This block turns the pull of a lead screw into the motion of a scissor lift, with up to 820 N along y, in dirty water. With y from its cross shaft and z from the beam's axis, it carries that 8 mm shaft across at z 3.4 and takes a pull rod at x 0, z 18, whose 11.8 mm stub runs from y −7 to a shoulder at y 6 and has a 5.1 mm upright cross hole at y 0. It slides on two 10 mm tubes at x ±21.5, z 15.5, in bushes 12 mm outside and 10 mm long; at the end of travel a fixed 28 mm tube round the rod comes as far in as y 7.5. A 6 x 3 mm magnet at y 14, z 27 must face switches at x 30.5, a canopy lies at z 40, and 200 are built a year.

Rod and shaft lie 14.6 mm apart in height, so 820 N tips the block with 12 N m. I make it 50 mm long and put the bushes at its ends, 40 mm between centres. Each bush then carries 150 N, or 1.5 MPa, and the slide doesn't jam.

It is milled from 6061 and anodised, with both guide seats reamed in one set-up so that they are parallel.

A 29 mm bore from the rear, 37 mm deep, swallows the fixed tube and ends 1.5 mm short of touching it. It leaves only about 1.1 mm of wall beside the guide seats, which is the block's thinnest place. The pull doesn't pass there: it goes from the cross pin to the shaft at the solid front end.

The pin is a press fit from above, and an M4 set screw from below holds the shaft. The magnet lies flush in the left face, 1.5 mm from the switches.

The model, in build123d:

```python
"""Carriage."""

from collections import namedtuple
from math import cos, radians, sin
from build123d import *

UP = (0, 0, 1)
DOWN = (0, 0, -1)
LEFT = (1, 0, 0)
REAR = (0, 1, 0)
FRONT = (0, -1, 0)
SIDES = (1, -1)
PITCH = {2: 0.4, 2.5: 0.45, 3: 0.5, 4: 0.7, 5: 0.8, 6: 1, 8: 1.25}  # ISO metric coarse
LEAD_IN, BREAK = 0.4, 0.5  # chamfer at a seat's mouth; how far a through hole is cut past its wall
TIGHT = 0.02
Holes = namedtuple("Holes", "kind out at d depth pitch", defaults=(None,))


def polar(r, angle):
    return r * cos(radians(angle)), r * sin(radians(angle))


def span(size, middle=0):
    return middle - size / 2, middle + size / 2


PIN_D = 8
ARM = 160
KINK = 10
UPPER_ANGLE = 25
LOWER_ANGLE = UPPER_ANGLE + KINK
FOOT_PIVOT = (170, 162)  # y, z
MIDDLE_PIVOT = (FOOT_PIVOT[0] - polar(ARM, LOWER_ANGLE)[0], FOOT_PIVOT[1] + polar(ARM, LOWER_ANGLE)[1])
BEAM_PIVOT = (MIDDLE_PIVOT[0] + polar(ARM, UPPER_ANGLE)[0], MIDDLE_PIVOT[1] + polar(ARM, UPPER_ANGLE)[1])
HEAD_Z = 318
PIN_Z = BEAM_PIVOT[1] - HEAD_Z
SCREW_Z = 18
GUIDE_X = 21.5
GUIDE_Z = 15.5
SCREW_TUBE_D = 28
ROD_Y = (6, 128)
STUB_D = 12
ROD_PIN = 5
CARRIAGE_X, CARRIAGE_Y, CARRIAGE_Z = 29, (-7, 43), (-4, 35)  # y from its shaft; raised, it runs over the screw tube's nose
REED_Z = 25
MAGNET_Y = 14
CARRIAGE_HOLES = [
    Holes("flat", REAR, [(0, CARRIAGE_Y[1], SCREW_Z)], SCREW_TUBE_D + 1, CARRIAGE_Y[1] - ROD_Y[0]),
    Holes("drill", FRONT, [(0, CARRIAGE_Y[0], SCREW_Z)], STUB_D, ROD_Y[0] - CARRIAGE_Y[0]),
    Holes("ream", REAR, [(s * GUIDE_X, CARRIAGE_Y[1], GUIDE_Z) for s in SIDES], 12, CARRIAGE_Y[1] - CARRIAGE_Y[0] + BREAK),
    Holes("ream", UP, [(0, 0, CARRIAGE_Z[1])], ROD_PIN - TIGHT, CARRIAGE_Z[1] - PIN_Z - 2),
    Holes("ream", LEFT, [(CARRIAGE_X, 0, PIN_Z)], PIN_D, 2 * CARRIAGE_X + BREAK),
    Holes("flat", LEFT, [(CARRIAGE_X, MAGNET_Y, REED_Z + 2)], 6.1, 3),
    Holes("tap through", DOWN, [(0, 0, CARRIAGE_Z[0])], 4, PIN_Z - CARRIAGE_Z[0])]


def facing(at, out):
    return Location(Plane(origin=at, z_dir=out))


def drill(table):
    """Cuts rows of holes: threads at their major diameter with the tap drill's depth beyond, seats with a lead-in."""
    below = dict(align=(Align.CENTER, Align.CENTER, Align.MAX), mode=Mode.SUBTRACT)
    for h in table:
        with Locations(*[facing(p, h.out) for p in h.at]):
            if h.kind == "sink":
                Cone(0.5, h.d / 2, h.d / 2 - 0.5, **below)
                continue
            Cylinder(h.d / 2, h.depth, **below)
            if h.kind in ("tap", "tap flat"):
                pitch = h.pitch or PITCH[h.d]
                Cylinder((h.d - pitch) / 2, h.depth + 1.6 * pitch, **below)
            if h.kind in ("bore", "ream") and h.d > 5:
                Cone(h.d / 2 - 0.1, h.d / 2 + LEAD_IN, LEAD_IN + 0.1, **below)


def slab(plane, depth, u, v, r=0, mode=Mode.ADD):
    """Extrudes a rectangle from u[0] to u[1] and v[0] to v[1], with corner radius r."""
    with BuildSketch(plane, mode=Mode.PRIVATE) as outline:
        with Locations(((u[0] + u[1]) / 2, (v[0] + v[1]) / 2)):
            size = abs(u[1] - u[0]), abs(v[1] - v[0])
            RectangleRounded(*size, r) if 0 < r < min(size) / 2 else SlotOverall(max(size), min(size), 90 * (size[1] > size[0])) if r else Rectangle(*size)
    extrude(outline.sketch, depth, dir=plane.z_dir, mode=mode)


def across_y(y):
    """A plane with x across and z up, that faces forward."""
    return Plane.XZ.offset(-y)


with BuildPart() as carriage:
    slab(across_y(CARRIAGE_Y[1]), CARRIAGE_Y[1] - CARRIAGE_Y[0], span(2 * CARRIAGE_X), CARRIAGE_Z)
    drill(CARRIAGE_HOLES)

result = carriage.part
```
